Under a field robot two gear motors lie end to end along each axle. They and their leads need a cover against splashed mud.

- Datum: the axle's middle. x runs along the axle, y toward the chassis middle, z up.
- Motors: 36 mm across at most. Carrier legs stand at x = ±75.
- A flat roof lies at z = 45.5, from y = −36 to 36, with M4 screw holes at x = ±35, y = 28. Legs and roof meet in a 3 mm inside radius.
- Beyond the roof a hatch lies at z = 46.6. The leads pass up through a grommet, 23 mm across, at x = 0, y = 63.
- A bracket stands at y = −21.
- On each leg two nuts, 8 mm across and 2 mm high, sit at y = 14.5, z = ±25; the cover goes in from below.
- Water that gets in must get out.
- Stay above z = −47.
- 20 a year.

A trough that runs into a duct at right angles suits nylon powder printing: no mould for twenty pieces and no supports inside. PA12 also stands knocks from stones.

The trough has an outside radius of 20.5 mm and a 1.5 mm wall. That leaves 1 mm round the motors and 0.5 mm to the bracket. It is 149 mm long and ends 0.4 mm short of each leg. Its upper corners are cut back for the carrier's bends, and a notch at each end lets it rise past the lower nut.

The duct is 38 mm wide and reaches y = 78, so the whole grommet opens into it. Roof and hatch close the top; two 3 mm ears take the screws. The rim lies against the roof, which leaves a slit of about 1 mm under the hatch. The cover therefore keeps out splashes but not standing water, and a 3 mm hole at the bottom of each half drains it.

The model, in FreeCAD:

```python
"""Motor pan. A trough round both motors of an axle and a duct round their leads; carrier and hatch close the top."""

import math
import FreeCAD as App
import Part
from FreeCAD import Vector

THICK = 3.04
CLEAR = {2.5: 2.9, 3: 3.4, 4: 4.5, 5: 5.5}
DRAIN_D = 3
ANGLE_WALL = 2
BOTTOM_Z = 149
FLOOR_Z = BOTTOM_Z + ANGLE_WALL
WHEEL_D = 205
AXLE_Z = WHEEL_D / 2
CARRIER_X = 78
LEG_X, CARRIER_ROOF = CARRIER_X - THICK, FLOOR_Z - THICK - AXLE_Z  # the carrier's inside
HOUSING_PCD = 58
PAN_R, PAN_WALL, PAN_EAR, PAN_SCREWS = 20.5, 1.5, 3, ((-35, 28), (35, 28))
DUCT_W = 38
DUCT_L = 78
DUCT_LOW = -10
DUCT_R = 30


def block(x0, x1, y0, y1, z0, z1):
    return Part.makeBox(abs(x1 - x0), abs(y1 - y0), abs(z1 - z0), Vector(min(x0, x1), min(y0, y1), min(z0, z1)))


def bore(point, way, d, length):
    return Part.makeCylinder(d / 2, length, Vector(*point), way)


def circle_of(pcd, count, start):
    return [(pcd / 2 * math.cos(a), pcd / 2 * math.sin(a)) for a in (math.radians(start + 360 * k / count) for k in range(count))]


DOWN = Vector(0, 0, -1)
FLANGE_HOLES = circle_of(HOUSING_PCD, 3, 90)  # on a leg, as (z, -y); the last two hold the nuts


def section(arc, points):
    """A face in the YZ plane, closed by an arc and the lines through the points."""
    arc = Part.Arc(*[Vector(0, y, z) for y, z in arc])
    lines = Part.makePolygon([Vector(0, y, z) for y, z in points])
    return Part.Face(Part.Wire([arc.toShape()] + lines.Edges))


def pan_sections(inset):
    """The trough's section and the duct's, inset from their outsides."""
    r = PAN_R - inset
    trough = section(
        ((-r, 0), (0, -r), (r, 0)),
        ((r, 0), (r, CARRIER_ROOF), (-r, CARRIER_ROOF), (-r, 0)),
    )
    r = DUCT_R - inset
    end, low = DUCT_L - inset, DUCT_LOW + inset
    k = r * (1 - math.sqrt(0.5))
    duct = section(
        ((end - r, low), (end - k, low + k), (end, low + r)),
        ((end, low + r), (end, CARRIER_ROOF), (0, CARRIER_ROOF), (0, low), (end - r, low)),
    )
    return trough, duct


def extrude_both(face, amount):
    return face.translated(Vector(-amount, 0, 0)).extrude(Vector(2 * amount, 0, 0))


def pan_body(inset):
    trough, duct = pan_sections(inset)
    return extrude_both(trough, LEG_X - 0.4).fuse(extrude_both(duct, DUCT_W / 2 - inset)).removeSplitter()


part = pan_body(0).cut(pan_body(PAN_WALL))
for x, y in PAN_SCREWS:
    ear = block(math.copysign(DUCT_W / 2, x), x + math.copysign(7, x), PAN_R, y + 7, CARRIER_ROOF - PAN_EAR, CARRIER_ROOF)
    part = part.fuse(ear.cut(bore((x, y, CARRIER_ROOF), DOWN, CLEAR[4], PAN_EAR)))
part = part.removeSplitter()
nut_y = -FLANGE_HOLES[1][1]
for s in (-1, 1):
    part = part.cut(block(s * (LEG_X - THICK - 0.4), s * LEG_X, -PAN_R, PAN_R, CARRIER_ROOF - THICK, CARRIER_ROOF))  # the carrier's bend
    part = part.cut(block(s * (LEG_X - THICK - 0.4), s * LEG_X, nut_y - 4.4, PAN_R - PAN_WALL, -PAN_R, 0))  # passes the lower clinch nut
    part = part.cut(bore((s * LEG_X / 2, 0, 0), DOWN, DRAIN_D, PAN_R + 1))

result = part.removeSplitter()
Part.show(result)
```
